- Driven half of an overload clutch in a toy robot. It turns the crankshaft and lets go when the feet are held.
- Distances run along the shaft from the face of its collar.
- Crankshaft: 3 mm steel, knurled here, collar 4.2 mm wide.
- Output gear: web from 1.0 to 2.0 mm, with a 4.85 mm bore and six 1.2 mm holes on a radius of 3.55. In front of the web is a recess 8.65 mm wide. The gear may lift 0.5 mm.
- A spring, 5.0 mm inside, presses the gear toward the collar with 2.7 N.
- The ring that backs the spring has to come to rest at 7.9 mm.
- It should slip at 25 to 30 mN m, many times over.
- Greased; 100,000 a year.

The hub must drive through six holes, let go at a set torque, and guide both gear and spring. One acetal moulding does all of it.

Six cones enter the gear's holes. They are 0.5 mm high, so the gear's lift just frees them. Their flanks lean 33° to the axis. With friction of 0.25, each newton of spring gives 2.9 N round the circle: 2.7 x 2.9 x 3.55 mm = 28 mN m. Steeper flanks would hold on longer. That is for dry acetal. Greased, friction is nearer 0.15, each newton gives 2.2 N, and the sum falls to 2.7 x 2.2 x 3.55 mm = 21 mN m, 4 short of the least wanted. Drag of the gear on its sleeve and in its teeth adds to that, so the slip torque has to be tested before the mould is hardened. If it is low, the flanks must lean 28° instead, with tips of 0.62 mm: that lifts the 21 to 27 mN m, and only takes steel out of the mould.

The 8.4 mm disc lies in the gear's recess. Behind it a sleeve of 4.7 mm, tapering to 4.6, carries the gear with about 0.1 mm of play, once the press fit has swelled it by 0.05, and passes inside the spring. It ends at 7.9 mm and so sets the spring's length.

The 2.92 mm bore is pressed onto the knurl, up to the shaft's collar.

CAD program (build123d, mm):

```python
"""Clutch hub. The face of the shaft's collar lies on x = 3.5, and distances from it run toward -x."""

import math
from build123d import *

DRAFT = 1
SHAFT_D = 2
CRANKSHAFT_D = 3
RUN = 0.1
TIGHT = -0.08
RUN_D = SHAFT_D + RUN
OUTPUT_X = (1.5, 2.5, 3.5)  # the output gear's web and rim; the gear lifts by 0.5 when the clutch slips
CLUTCH_D, CLUTCH_SLEEVE_D, CLUTCH_POSTS, CLUTCH_R, COLLAR_X = 8.4, 4.7, 6, 3.55, -4.4


def spot(axis, at, w):
    """The point that lies at `at` across the axis and at w along it."""
    return Vector(*{"x": (w, at[0], at[1]), "y": (at[0], w, at[1]), "z": (at[0], at[1], w)}[axis])


def outline(corners, radii):
    """A flat face through the corners, each rounded by its radius."""
    runs = []
    for before, here, after, r in zip(corners[-1:] + corners, corners, corners[1:] + corners[:1], radii):
        u, v = (before - here).normalized(), (after - here).normalized()
        half = math.radians(u.get_angle(v)) / 2
        runs.append([here + u * (r / math.tan(half)), here + (u + v).normalized() * (r / math.sin(half) - r), here + v * (r / math.tan(half))] if r else [here])
    edges = []
    for run, following in zip(runs, runs[1:] + runs[:1]):
        edges += [Edge.make_three_point_arc(*run)] if len(run) > 1 else []
        edges.append(Edge.make_line(run[-1], following[0]))
    return Face(Wire(edges))


def turned(profile, axis, at=(0, 0), side=1):
    """A body of revolution from its profile (radius, place along the axis, corner radius)."""
    out = spot(axis, (0, -1 if axis != "z" else 1), 0)
    face = outline([spot(axis, at, side * p[1]) + out * p[0] for p in profile], [p[2] if len(p) > 2 else 0 for p in profile])
    return Solid.revolve(face, 360, Axis(spot(axis, at, 0), spot(axis, (0, 0), 1)))


def post(d, axis, at, start, end, draft=0, lead=0):
    """A boss, peg or hole of diameter d at its end, wider toward its start by the draft; lead chamfers the end."""
    root = d / 2 + abs(end - start) * math.tan(math.radians(draft))
    tip = [(d / 2, end - math.copysign(lead, end - start)), (d / 2 - lead, end)] if lead else [(d / 2, end)]
    return turned([(0, start), (root, start), *tip, (0, end)], axis, at)


def shaft_bore(start, end, at=(0, 0), d=RUN_D):
    """A hole along x with a lead-in at each end."""
    r, lead = d / 2, 0.15
    return turned([(0, start - 0.01), (r + lead, start - 0.01), (r, start + lead), (r, end - lead), (r + lead, end + 0.01), (0, end + 0.01)], "x", at)


def clutch_posts():
    return [(CLUTCH_R * math.cos(2 * math.pi * k / CLUTCH_POSTS), CLUTCH_R * math.sin(2 * math.pi * k / CLUTCH_POSTS)) for k in range(CLUTCH_POSTS)]


start, web, end = OUTPUT_X
with BuildPart() as hub:
    add([post(CLUTCH_D, "x", (0, 0), web, end), post(CLUTCH_SLEEVE_D - 0.12, "x", (0, 0), web, COLLAR_X, DRAFT * 0.55, 0.2)])
    add([post(0.5, "x", at, web, web - 0.5, 33) for at in clutch_posts()])
    add(shaft_bore(COLLAR_X, end, d=CRANKSHAFT_D + TIGHT), mode=Mode.SUBTRACT)

result = hub.part
```
